Six of these stand between two plates in a robot's battery bay and hold the upper plate at its height, so that it presses the packs down through foam. The lower plate is 5 mm thick and the upper one 3 mm; their facing surfaces must be 64.5 mm apart. On each post's axis both plates have a 4.5 mm hole, countersunk on the underside of the lower one. The nearest pack wall is 10.5 mm from the axis, and the packs must not be touched when they shift a little.

Packs, electrics and upper plate weigh about 3.1 kg. If the robot rolls over and lands with 5 g, that is about 25 N of pull on each post. The bay is dry but shakes. Twelve a year.

What matters here is an equal length on all six, or the upper plate sits crooked. So each is turned from 6061 bar and faced to 64.5 mm in two set-ups.

The plates' 4.5 mm holes suit M4, so both ends are tapped M4, 10 mm deep. An M4x12 through the 5 mm plate and an M4x10 through the 3 mm one both enter 7 mm, and neither bottoms. A diameter of 10 mm leaves 3 mm of metal round the thread and 5.5 mm to the pack. The 25 N hardly counts: the ring round the thread has 66 mm², so it sees 0.4 MPa. The end edges are chamfered 0.5 mm, so that no burr keeps a plate from lying flat.

CAD program (FreeCAD, mm):

```python
"""Pack post, upright on its lower end at z = 0."""

import FreeCAD as App
import Part
from FreeCAD import Vector

PITCH = {2: 0.4, 2.5: 0.45, 3: 0.5, 4: 0.7, 5: 0.8, 6: 1, 12: 1.25, 14: 1}  # ISO 261 pitches: coarse up to M6, fine for M12 and M14
EDGE = 0.5  # lead-in chamfer of turned pieces
POST_D = 10
PACK = (64, 165, 55)
FOAM_T = 5
FOAM_SQUEEZE = 1.5
CUSHION_T = 8
CUSHION_SQUEEZE = 2
POST_L = CUSHION_T - CUSHION_SQUEEZE + PACK[2] + FOAM_T - FOAM_SQUEEZE
END_TAPS = (4, 10)  # thread and depth, both ends


def tap_drill_depth(d, depth):
    return depth + 3 * PITCH[d]


def tap(d, depth):
    """Blind tapped hole: the thread, the tap drill beyond it and the drill's point."""
    core, deep = (d - PITCH[d]) / 2, tap_drill_depth(d, depth)
    thread = Part.makeCylinder(d / 2, depth, Vector(0, 0, -depth))
    drill = Part.makeCylinder(core, deep - depth, Vector(0, 0, -deep))
    point = Part.makeCone(0, core, 0.6 * core, Vector(0, 0, -deep - 0.6 * core))
    return thread.multiFuse([drill, point]).removeSplitter()


piece = Part.makeCylinder(POST_D / 2, POST_L)
piece = piece.makeChamfer(EDGE, [e for e in piece.Edges if isinstance(e.Curve, Part.Circle)])

tool = tap(*END_TAPS)
piece = piece.cut(tool.rotated(Vector(0, 0, 0), Vector(1, 0, 0), 180))
piece = piece.cut(tool.translated(Vector(0, 0, POST_L)))

result = piece
Part.show(result)
```
